Everything in a 370 mm quadcopter's body bolts to this plate; 1,000 are needed a year. From its centre, u runs outward along four diagonal arms and v across them, anticlockwise positive: each 10 mm square arm starts at u 39, with M2 standoffs at (43.5, ±11.8) and (82, ±6.8), M2 bolts at (44, −2.4) and (50.5, −2.4), and an M2 circuit-board post at (16, 4.5). A crank and rod dip through the plate between u 22 and 34, v −2.9 and 2.3, and a 1 mm servo lead passes at (22.5, 5.5). On the nose, M2 screws 50.5 mm forward on the middle line and 69.3 forward at ±14.3 carry a 200 g camera, and two 78.7 forward at ±14 hold a lip; a landing puts 9 N on each arm at u 178.

The plate has to hold four long levers and let four cranks through, at low mass. I rout it from 1.5 mm woven carbon fibre laminate, with its fibres along the arms. Phenolic laminate is cheap, flat and doesn't conduct, but it is too soft for these levers.

Its outline is an X that follows each arm to u 87.5 and narrows from about 31 to 20 mm, just enough to surround the standoffs. That length matters: the arm bears on the plate's end and pulls on the root bolts 40 mm further in, with 9 × 91 / 40 = 20 N. Ending the plate sooner would raise that pull.

The plate's end takes 9 + 20 = 29 N. Even if a second plate across the standoffs carries half, a phenolic strip 25 mm wide (7 GPa, 7 mm⁴) bends by 14.5 × 40³ / (3 × 7,000 × 7) = 6 mm, and the rotors tilt with it. The carbon laminate, at about 50 GPa along its fibres, bends 0.9 mm. For that the second plate must be as stiff, so I ask its designer for the same 1.5 mm laminate, laid the same way: a phenolic one would leave 29 × 50 / 57 = 25 N to this plate, which would then bend 1.5 mm. With the fibres at 45° to the arms it has under 20 GPa, and bends over 2 mm. Carbon conducts, so bare contacts must stay clear of it.

A nose, tapering from 69 to 27 mm and reaching 83 mm forward, carries the camera's and the lip's screws. Two windows and four slots lighten it.

Each crank window measures 15.5 × 10.9 mm, so the servo lead fits beside the crank. Its edges are broken by 0.3 mm on one face, to spare the lead. All screw holes are 2.2 mm, for M2.

The model, in CadQuery:

```python
"""Main plate, of woven carbon fibre laminate. Its fibres run along the arms, at 45 degrees to x and y."""

import math
import cadquery as cq

ARMS = (45, 135, 225, 315)
M2_CLEAR = 2.2
PLATE = 1.5
WAIST = 41
ROOT_HALF = 15.3
ROOT_U = WAIST * math.sqrt(2) - ROOT_HALF
PLATE_ARM = [(ROOT_U, -ROOT_HALF, 4), (84.5, -9.8, 3), (87.5, -3, 3), (87.5, 3, 3), (84.5, 9.8, 3), (ROOT_U, ROOT_HALF, 4)]
NOSE = [(34.4, -52.6, 5), (13.5, -83, 5)]
INNER_POST, OUTER_POST = (43.5, 11.8), (82, 6.8)
ROOT_BOLTS, ROOT_BOLT_V = (44, 50.5), -2.4  # beside the push rod
SMALL_HOLE = 2
NOSE_SLOT = 2
NOSE_WINDOW = [(5, -45, 1), (19, -45, 1), (12, -57, 1), (5, -53, 1)]
NOSE_SLOTS = [(-71.5, 4.5, 11), (-78, 4.5, 11.5)]
NOSE_HOLES = (-68.5, -78)
NOSE_SCREW = (14, -78.7)
W_SCREWS = [(0, -50.5), (-14.3, -69.3), (14.3, -69.3)]
CRANK_WINDOW = [(20, -3.4, 1), (35.5, -3.4, 1), (35.5, 7.5, 1), (20, 7.5, 1)]
WIRE_EDGE = 0.3
BOARD_POST = (16, 4.5)


def polar(radius, angle, centre=(0, 0)):
    return (centre[0] + radius * math.cos(math.radians(angle)), centre[1] + radius * math.sin(math.radians(angle)))


def bearing(start, end):
    return math.degrees(math.atan2(end[1] - start[1], end[0] - start[0]))


def turned(point, angle):
    return (*polar(math.hypot(*point[:2]), bearing((0, 0), point) + angle), *point[2:])


POSTS = [(u, side * v) for u, v in (INNER_POST, OUTER_POST) for side in (1, -1)]
ROOT_HOLES = [(u, ROOT_BOLT_V) for u in ROOT_BOLTS]
BOARD_HOLES = [turned(BOARD_POST, arm) for arm in ARMS]


def on_all_arms(points):
    return [turned(point, arm) for arm in ARMS for point in points]


def outline(corners):
    """A body of the plate's thickness through corners (x, y, radius)."""
    body = cq.Workplane("XY").polyline([c[:2] for c in corners]).close().extrude(PLATE)
    for x, y, radius in corners:
        body = body.edges(cq.selectors.NearestToPointSelector((x, y, PLATE / 2))).fillet(radius)
    return body


rim = on_all_arms(PLATE_ARM)
nose_at = 3 * len(PLATE_ARM)
rim[nose_at - 1 : nose_at + 1] = [*[(-x, y, r) for x, y, r in NOSE], *NOSE[::-1]]
crank_windows = [outline([turned(c, arm) for c in CRANK_WINDOW]) for arm in ARMS]
nose_windows = [outline([(side * x, y, r) for x, y, r in NOSE_WINDOW]) for side in (1, -1)]

plate = outline(rim)
for window in crank_windows:  # for the cranks and the servos' leads, with broken edges
    plate = plate.cut(window)
window_edges = [edge for wire in plate.faces(">Z").val().innerWires() for edge in wire.Edges()]
plate = plate.newObject(window_edges).chamfer(WIRE_EDGE)

for window in nose_windows:
    plate = plate.cut(window)
plate = plate.faces(">Z").workplane(origin=(0, 0, 0))
for y, inner, outer in NOSE_SLOTS:
    plate = (
        plate.pushPoints([(side * (inner + outer) / 2, y) for side in (1, -1)])
        .slot2D(outer - inner, NOSE_SLOT)
        .cutThruAll()
    )
plate = (
    plate.pushPoints([(0, y) for y in NOSE_HOLES])
    .hole(SMALL_HOLE)
    .pushPoints([*on_all_arms(POSTS + ROOT_HOLES), *BOARD_HOLES, *W_SCREWS, *[(side * NOSE_SCREW[0], NOSE_SCREW[1]) for side in (1, -1)]])
    .hole(M2_CLEAR)
)

result = plate
```
